The sliding tube of a trailer jack is 90 mm square outside, with 8 mm corners and 4 mm walls. A leg leans against the inside of its mouth, and an M8 screw through the back wall ends the leg's drop. This piece goes round the mouth. It keeps the front, right and back walls from spreading, and gives the screw more thread than the wall has.

Taking the tube's lower end as datum, the screw's axis is 24 mm up, in the middle of the back wall. Its tip takes 1,000 N downward when a user stands on the foot. The left wall must stay free for a housing that is welded there. A fixed outer tube comes down to 78 mm above the datum. Make 4,000 a year, for use in road salt.

The wall gives an M8 screw 4 mm, or about three turns of thread. A band of 4 mm S355 doubles that to 8 mm, one screw diameter, which holds the screw far better against a load on its tip.

The band is a U that wraps the right wall and runs along the front and back. Its ends stop 10 mm short of the left face, so the housing's wall stays clear and the ends still lie on flat tube for welding. The U also slips on from the side.

It is 26 mm high with the screw's hole at mid-height, which leaves 9 mm of metal above and below. Placed with that hole at 24 mm, it ends 37 mm above the datum, far below the outer tube.

The blank is cut by laser and bent on a press brake. The 8 mm inside radius follows the tube's corners and is twice the thickness, so it bends without cracking. The hole is made through band and tube together after welding.

CAD program (CadQuery, mm):

```python
"""Band. Its lower edge is at z = 0, which is 11 mm above the tube's lower end; the back wall is toward +y.
BAND_Z and STOP_Z are heights above the ground, where the tube's lower end is at 19."""

import cadquery as cq

TUBE_R = 8
INNER = 90
BAND_T, BAND_H, BAND_Z, BAND_END = 4, 26, 30, 35
STOP_SCREW = 8
STOP_Z = BAND_Z + BAND_H / 2

inside = (
    cq.Workplane("XY", origin=(-BAND_END, 0, 0))
    .box(BAND_END + INNER / 2, INNER, BAND_H, centered=(False, True, False))
    .edges("|Z and >X")
    .fillet(TUBE_R)
)

stop_hole = (
    cq.Workplane("XZ", origin=(0, INNER / 2, STOP_Z - BAND_Z))
    .circle(STOP_SCREW / 2)
    .extrude(-BAND_T)
)

band = (
    cq.Workplane("XY", origin=(-BAND_END, 0, 0))
    .box(
        BAND_END + INNER / 2 + BAND_T,
        INNER + 2 * BAND_T,
        BAND_H,
        centered=(False, True, False),
    )
    .edges("|Z and >X")
    .fillet(TUBE_R + BAND_T)
    .cut(inside)
    .cut(stop_hole)
)

result = band
```
